A forward-looking lidar has to stand 75 mm above the flat sensor plate on a boat's mast. The lidar weighs 0.33 kg, is 60 mm wide, 52 deep and 68 high, and is centred 140 mm ahead of the mast's axis. Its base has two M4 threads, 18 mm to each side and 156 mm ahead of that axis. The plate, whose front edge is at 150 mm, offers two M5 holes 18 mm to each side at 132 mm. The lidar must come off without removing the bracket. Expect spray and 3 g from waves. One boat takes one, and 40 boats are built a year.

Three flat faces are wanted: a foot, a wall and a shelf. One strip of 4 mm aluminium 5052-H32, 60 mm wide like the lidar, gives them with two bends. It is laser-cut, bent at 5 mm inside radius and anodised.

Foot and shelf both point forward from a wall at the back, so the shelf lies straight under the lidar. The foot is 31 mm long and the shelf 56. The lidar's screws stand 6 mm ahead of the plate's edge and 13 mm ahead of the foot, so a straight key reaches them from below.

The wall has a 30 mm hole at mid-height, which leaves 30 mm of width. At 3 g the lidar pushes with 9.7 N, about 72 mm above the hole: 0.7 N m, or 9 MPa there.

CAD program (OpenSCAD, mm):

```openscad
// Lidar bracket. x to port, y aft from the mast's axis, z up; the top of the sensor plate is at z = 66.

$fn = 96;
eps = 0.01;

// clearance holes by thread
CLEAR_M4 = 4.5;
CLEAR_M5 = 5.5;
SIDES = [1, -1];

SHEET = 4;
BEND_R = 5;
CRADLE_HEIGHT = 62;
PLATE_TOP = CRADLE_HEIGHT + SHEET;
LIDAR = [60, 52, 68];
LIDAR_Z = 141;
LIDAR_SCREWS = [for (side = SIDES) [side * 18, -156]];
BRACKET_Y = -112;
BRACKET_SCREWS = [for (side = SIDES) [side * 18, -132]];
FOOT_END = -143;   // free edge of the lower flange
SHELF_END = -168;  // free edge of the upper flange


// Holes along z, to depth on both sides of each place.
module drill(d, places, depth = 500) {
    for (p = places)
        translate(p) cylinder(d = d, h = 2 * depth, center = true);
}


// Rectangle from corner low to corner high, with its two right corners rounded.
module round_right(low, high, r) {
    hull() {
        translate(low) square([1, high.y - low.y]);
        for (y = [low.y + r, high.y - r])
            translate([high.x - r, y]) circle(r);
    }
}


// Side view of the folded sheet: y across, z up.
module bracket_fold() {
    difference() {
        round_right([SHELF_END, PLATE_TOP], [BRACKET_Y, LIDAR_Z], BEND_R + SHEET);
        round_right([SHELF_END - eps, PLATE_TOP + SHEET], [BRACKET_Y - SHEET, LIDAR_Z - SHEET], BEND_R);
        // the lower flange is shorter
        translate([SHELF_END - eps, PLATE_TOP - eps])
            square([FOOT_END - SHELF_END + eps, 2 * SHEET]);
    }
}


module bracket() {
    difference() {
        rotate([90, 0, 90])
            linear_extrude(LIDAR.x, center = true) bracket_fold();
        drill(CLEAR_M5, [for (p = BRACKET_SCREWS) [p.x, p.y, PLATE_TOP]], 5);
        drill(CLEAR_M4, [for (p = LIDAR_SCREWS) [p.x, p.y, LIDAR_Z]], 5);
        translate([0, 0, (PLATE_TOP + LIDAR_Z) / 2])
            rotate([90, 0, 0]) drill(30, [[0, 0, 0]]);
    }
}


bracket();
```
